We need a seal for the battery hatch on the underside of a robotic mower. It must keep out hose jets and wet grass, and survive the hatch being opened for a new battery every few years.

The battery bay's mouth is 158 x 45.4 mm with 3 mm corners, in a flat plastic wall. The hatch is a shallow tray, 175 x 79 mm inside and centred on the mouth. Screwed home, its floor stands 2 mm from the wall. Its six screws sit at x = 0 and ±62, y = ±35 from the centre, in bosses 8.5 mm across that touch the wall. The hatch is thin plastic and bends if the seal pushes hard. It is fitted from below, so the seal must not fall out meanwhile. We build 50,000 mowers a year.

A thin hatch on six screws calls for a seal that closes with little force, so I choose closed-cell foam over solid rubber. It is 3 mm thick, and the 2 mm gap squeezes it by a third. The screw bosses set that gap, so nobody can crush the foam by overtightening.

The ring is 6 mm wide. Its inner edge, 160 x 47 mm, stays about 1 mm outside the mouth, so the foam bears on the wall all round. Its outer edge, 172 x 59 mm, ends 29.5 mm from the centre line, just short of the bosses at 30.7. The screws therefore stand outside the seal and need no holes in it.

A steel-rule die cuts it in one piece, without a joint that could leak. Adhesive on one face holds it in the hatch while that is lifted into place.

The part in CadQuery (millimetres):

```python
"""Hatch gasket."""

import cadquery as cq

BAY_MOUTH = 158


def oblong(w, l, r, t):
    return cq.Workplane("XY").rect(w, l).extrude(t).edges("|Z").fillet(r)


HATCH_SEAL = ((BAY_MOUTH + 14, 59, 9), (BAY_MOUTH + 2, 47, 3))
HATCH_SEAL_T = 3

gasket = oblong(*HATCH_SEAL[0], HATCH_SEAL_T).cut(oblong(*HATCH_SEAL[1], HATCH_SEAL_T))

result = gasket
```
